Sheet-steel housings on an assembly vehicle need support in from their edges, because people step on them. This part stands on a frame beam and holds up the housing's top.

- Beam: steel box 80 mm wide with rounded edges, its top flat over the middle 48 mm, weldable.
- Housing: 3 mm sheet whose underside lies 112 mm above the beam. It has a 6.6 mm hole over the beam's centreline and is held down by an M6 x 12 button-head screw from above.
- Load: one foot, 1,000 N, straight down.
- The housing comes off for service, so the screw is undone repeatedly.
- Quantity: 160 a year, indoors.

Nothing here needs more than a length of round bar. I saw 25 mm S355 to 112 mm, drill and tap one end M6, and weld the other end to the beam.

The foot load is trivial: 1,000 N on 491 mm² is 2 MPa. The diameter comes from the ends instead. At the top, 25 mm gives the sheet a proper land around its 6.6 mm hole and leaves 9.5 mm of steel outside the thread. At the bottom it gives a weld nearly 80 mm long, and it sits well inside the beam's 48 mm flat.

The screw reaches 9 mm into the post after passing the sheet. The thread is 14 mm deep, so the screw never bottoms, and steel threads 1.5 diameters long stand repeated undoing.

The model, in FreeCAD:

```python
"""Front post."""

import FreeCAD as App
import Part
from FreeCAD import Vector

PITCH = {3: 0.5, 4: 0.7, 5: 0.8, 6: 1, 8: 1.25, 10: 1.5, 12: 1.75, 16: 2}  # ISO 261 coarse
SKIN = 3
FRONT_TOP = 370
FRAME_Z = (55, 255)
POST_D, POST_TAP = 25, 14


def blind_taps(shape, size, points, face, depth):
    """Blind tapped holes; the tap drill goes three pitches deeper."""
    drill = round(size - PITCH[size] + 0.01, 1)
    drill_depth = depth + 3 * PITCH[size]
    for x, y in points:
        shape = shape.cut(Part.makeCylinder(size / 2, depth, Vector(x, y, face - depth)))
        shape = shape.cut(Part.makeCylinder(drill / 2, drill_depth, Vector(x, y, face - drill_depth)))
    return shape


height = FRONT_TOP - SKIN - FRAME_Z[1]

post = Part.makeCylinder(POST_D / 2, height)
result = blind_taps(post, 6, [(0, 0)], height, POST_TAP)
Part.show(result)
```
